An M8 bolt clamps a boat's pontoon to its frame, but at this joint a hanger bar must slide fore and aft as the pontoon warms and cools. The part needed carries the clamping force past the bar.

- The bar is 6 mm thick, of anodised aluminium, with a slot 13.4 mm high.
- On one side of it a 24 mm washer and the nut press on the part.
- On the other side is the pontoon. Its hole is 36 mm wide where the bolt's sleeve ends, and its rounded edge opens to 47 mm at the face. The sleeve (14 mm outside, 9 mm bore) ends 3 mm inside that face.
- Bolt preload: about 5 kN.
- The bar must move freely but not rattle.
- Water and sand; never greased.
- 200 a year.

If the nut pressed on the bar, nothing would slide. A shouldered bush gives the preload its own path: washer, shank, flange, sleeve.

The shank is 13 mm in the 13.4 mm slot and 6.2 mm long, so the bar keeps 0.2 mm of play between washer and flange. But 6 mm stock may run about 0.2 mm over, which would use up the play and let the nut clamp the bar. So the shank is turned 0.2 mm longer than the anodised bar measures, within 0.05 mm. With a 9 mm bore its section is 69 mm², and 5 kN makes 72 MPa. That is low for 316 stainless, which also needs no grease or coating on its sliding faces.

The flange is 3 mm thick and fills the space in front of the sleeve, level with the pontoon's face. At 32 mm it fits into the 36 mm hole and overlaps the slot by 9.3 mm above and below, so the bar can't pull over it.

It is turned from bar with the shank outward, drilled and parted off, then tumbled and passivated.

The part in build123d (millimetres):

```python
"""Slide bush. Carries the bolt's preload through the fore hanger's slot and leaves the hanger free to slide."""

from build123d import *

CLEAR = {3: 3.4, 4: 4.5, 6: 6.6, 8: 9, 12: 12.2, 20: 20.3, 22: 22.3}
HANGER_T = 6
SLIDE_D = 13
SLIDE_PLAY = 0.2
SLIDE_FLANGE_D = 32
SLIDE_FLANGE_T = 3
SLIDE_L = HANGER_T + SLIDE_PLAY
points = [(CLEAR[8] / 2, -SLIDE_L), (SLIDE_D / 2, -SLIDE_L), (SLIDE_D / 2, 0), (SLIDE_FLANGE_D / 2, 0), (SLIDE_FLANGE_D / 2, SLIDE_FLANGE_T), (CLEAR[8] / 2, SLIDE_FLANGE_T)]

with BuildPart() as solid:
    with BuildSketch(Plane.XZ):
        Polygon(*points, align=None)
    revolve(axis=Axis.Z)

result = solid.part
```
